- Carries a welding torch and a camera arm on a robot's collision switch. After a torch change the wire must come back to the same place.
- Datum: the switch's front face and axis; x points to the torch.
- Switch: pilot 24.96 across and 4 long, a 6 mm dowel at x = −28, four M6 threads on a 56 circle at 45°.
- Torch: round collar, 48 across, parallel to the switch's axis at x = 112. A shoulder below the collar sets its height. Mass 2.5 kg, plus the drag of its hose.
- Camera arm: M8 stud 13 long at x = 116, y = −56; 1.6 kg.
- Heat and spatter from the arc below.
- 40 a year.

All the interfaces lie in one plane, so a flat plate does the job. I use 15.88 thick 6061, laser-cut to outline. That is light on the wrist and gives the M8 stud its full 13 mm of thread.

Place matters more than strength. The pilot and dowel holes are reamed, so the screws only clamp. The torch hole is cut at 44 and then bored to 48, because a laser edge is neither round nor square enough to set the wire's direction.

The torch is held by a slit collar. A set screw would dent the torch and push it off centre. The slit is 3.5 wide, and one M6 screw closes it, 41 from the torch's axis. The screw threads into the far ear, which is 12 thick. It is 25 long and fills 9 of that, one and a half diameters, which is enough for M6 in 6061. At least 10 of metal stays round the bore. The torch's shoulder comes up against the plate, so height needs no measuring.

CAD program (CadQuery, mm):

```python
"""Torch holder. z = 0 is the robot's flange, 54 behind the switch's front face; z points toward the work."""

import cadquery as cq

LEAD = 0.5  # lead-in on turned edges and seats
CLEARANCE = {2.5: 2.9, 3: 3.4, 4: 4.5, 5: 5.5, 6: 6.6, 8: 9, 10: 11, 12: 13.5, 16: 18}

FLANGE_PIN = 6
INSULATOR_T = 15
CRASH_BOX_H = 39
TOOL_PILOT = 25
HOLDER_DOWEL = (-28, 0)
HOLDER_Z, HOLDER_T = INSULATOR_T + CRASH_BOX_H, 15.88
HOLDER_BOLT_M, HOLDER_BOLT_PCD = 6, 56
TORCH_X = 112
TORCH_COLLAR = 48
HOLDER_EAR, HOLDER_SLIT = (TORCH_X + 50, 14), 3.5
HOLDER_OUTLINE = [(-42, -42, 40), (60, -42, 10), (100, -70, 12), (130, -70, 12), (TORCH_X + 32, -HOLDER_EAR[1], 5), (HOLDER_EAR[0], -HOLDER_EAR[1], 3), (*HOLDER_EAR, 3),
                  (TORCH_X + 32, HOLDER_EAR[1], 5), (TORCH_X + 22, 36, 16), (-42, 42, 38)]
CLAMP_BOLT_M = 6
CLAMP_BOLT_X, CLAMP_BOLT_Z = HOLDER_EAR[0] - 9, HOLDER_Z + HOLDER_T / 2
SIDE_ARM_FOOT = (116, -56)
STUD_M = 8


def holder_blank():
    """The holder's plate with its rounded corners."""
    blank = (
        cq.Workplane("XY", origin=(0, 0, HOLDER_Z))
        .polyline([(u, v) for u, v, _ in HOLDER_OUTLINE])
        .close()
        .extrude(HOLDER_T)
    )
    for u, v, radius in HOLDER_OUTLINE:
        corner = cq.selectors.NearestToPointSelector((u, v, HOLDER_Z + HOLDER_T / 2))
        blank = blank.edges(corner).fillet(radius)
    return blank


top = cq.Workplane("XY", origin=(0, 0, HOLDER_Z + HOLDER_T))
ear_face = cq.Workplane("XZ", origin=(CLAMP_BOLT_X, HOLDER_EAR[1], CLAMP_BOLT_Z))
ear_middle = cq.Workplane("XZ", origin=(CLAMP_BOLT_X, 0, CLAMP_BOLT_Z))

holder = (
    holder_blank()
    .copyWorkplane(top)
    .pushPoints([(TORCH_X, 0)])
    .cskHole(TORCH_COLLAR, TORCH_COLLAR + 2 * LEAD, 90)
    .polarArray(HOLDER_BOLT_PCD / 2, 45, 360, 4)
    .hole(CLEARANCE[HOLDER_BOLT_M])
    .pushPoints([SIDE_ARM_FOOT])
    .hole(STUD_M)
    .pushPoints([(0, 0)])
    .hole(TOOL_PILOT)
    .pushPoints([HOLDER_DOWEL])
    .hole(FLANGE_PIN)
    .pushPoints([(1.5 * TORCH_X, 0)])
    .rect(TORCH_X, HOLDER_SLIT)
    .cutBlind(-HOLDER_T)
    .copyWorkplane(ear_face)
    .circle(CLEARANCE[CLAMP_BOLT_M] / 2)
    .cutBlind(HOLDER_EAR[1])
    .copyWorkplane(ear_middle)
    .circle(CLAMP_BOLT_M / 2)
    .cutBlind(HOLDER_EAR[1])
)

result = holder
```
